All the connectors of a hand-held tester sit in one plate in the top of its case. Positions are from the centre of its outer face, x along it, in mm.

Slots in the two case halves trap its edges. They accept up to 160.4 × 42.4 and 2.6 thick. Behind it, case ribs begin at y ±17 and end blocks at x ±76.8.

It carries:
- six test sockets at x −43, −13 and 17, y ±11; earth at (−66,−11); clamp socket at (−66,11). All have 12 mm threads with flats 11 apart, facing along x, and inside nuts 14 across flats;
- a charge jack with an 8 mm bush at (38,11);
- a snap-in switch at (61,10), cut-out 19.8 × 13, for plates 2 to 3 thick;
- a USB socket, nose 14.4 × 7.4, at (48,−11), with M3 screws 14 either side.

Test sockets carry up to 105 V. Plugs push with 30 N. Use is outdoors but dry, at 0 to 40 °C. We build 2,000 a year.

Ten connectors and a switch need shaped openings in a plate that also insulates, so I mould it in PC-ABS V0. Every opening and rib lies along one straight pull, which keeps the tool simple.

The plate is 160 × 42 mm and 2.4 mm thick. That thickness enters the slots and suits the switch's snap arms.

The eight connectors with flats get 12.2 mm holes with flats 11.2 mm apart. The flats stop a socket turning while its nut is tightened.

Behind the plate, one long rib runs between the two rows and two short ones cross it between the test sockets. They are 8 mm high, so the long one adds 16 mm to the surface path between the rows. The short ones stand between neighbouring nuts. The long one also stiffens the plate against the 30 N push of a plug. The ribs are 1.4 mm thick at the root, 58% of the plate. Above about 60% a rib leaves visible sink marks on the outer face, and 1.8 mm would be 75%. The 1° draft leaves 1.1 mm at the tips.

The cross ribs stop at y ±16 and the long rib at x ±75, so all of them pass inside the case's own ribs and blocks.

The part in build123d (millimetres):

```python
"""Panel."""

from build123d import *

DRAFT = 1
PANEL_L = 160
PANEL_W = 42
PANEL_T = 2.4
RIB_T, RIB_H = 1.4, 8  # under 60% of the plate's thickness, against sink marks
SOCKET_X, SOCKET_PITCH = -43, 30
ROW = 11
SOCKETS = [(SOCKET_X + i * SOCKET_PITCH, y) for y in (-ROW, ROW) for i in range(3)]
CLAMP_AT, EARTH_AT, USB_AT, JACK_AT, SWITCH_AT = (-66, ROW), (-66, -ROW), (48, -ROW), (38, ROW), (61, ROW - 1)
USB_PITCH = 28
SWITCH_HOLE = (19.8, 13)  # for a 21 x 15 rocker in a panel 2 to 3 thick
SOCKET_D = 12
SOCKET_FLATS = 11
CUT = Mode.SUBTRACT


def pad(w, h, root, tip, r=0, draft=DRAFT):
    """A drafted block: w x h at height root, narrowing toward height tip."""
    with BuildPart() as p:
        with BuildSketch():
            RectangleRounded(w, h, r) if r else Rectangle(w, h)
        extrude(amount=abs(tip - root), taper=draft)
    return Pos(0, 0, root) * Rot(180 * (tip < root), 0, 0) * p.part


def keyed(play=0):
    """The section of a socket's thread: two flats keep it from turning in the panel."""
    with BuildSketch() as section:
        Circle((SOCKET_D + play) / 2)
        Rectangle(SOCKET_FLATS + play, 2 * SOCKET_D, mode=Mode.INTERSECT)
    return section.sketch


with BuildPart() as p:
    add(pad(PANEL_L, PANEL_W, 0, -PANEL_T, 1))
    with Locations(*[(SOCKET_X + (i + 0.5) * SOCKET_PITCH, 0) for i in range(2)]):  # creepage barriers
        add(pad(RIB_T, PANEL_W - 10, -PANEL_T, -PANEL_T - RIB_H))
    add(pad(PANEL_L - 10, RIB_T, -PANEL_T, -PANEL_T - RIB_H))  # parts the rows, and stiffens the panel against the plugs
    with BuildSketch():
        with Locations(*SOCKETS, EARTH_AT, CLAMP_AT):
            add(keyed(0.2))
        with Locations(JACK_AT):
            Circle(4.1)
        with Locations(SWITCH_AT):
            Rectangle(*SWITCH_HOLE)
        with Locations(USB_AT):
            RectangleRounded(15, 8, 1)
            with GridLocations(USB_PITCH, 0, 2, 1):
                Circle(1.7)
    extrude(amount=-PANEL_T, mode=CUT)

result = p.part
```
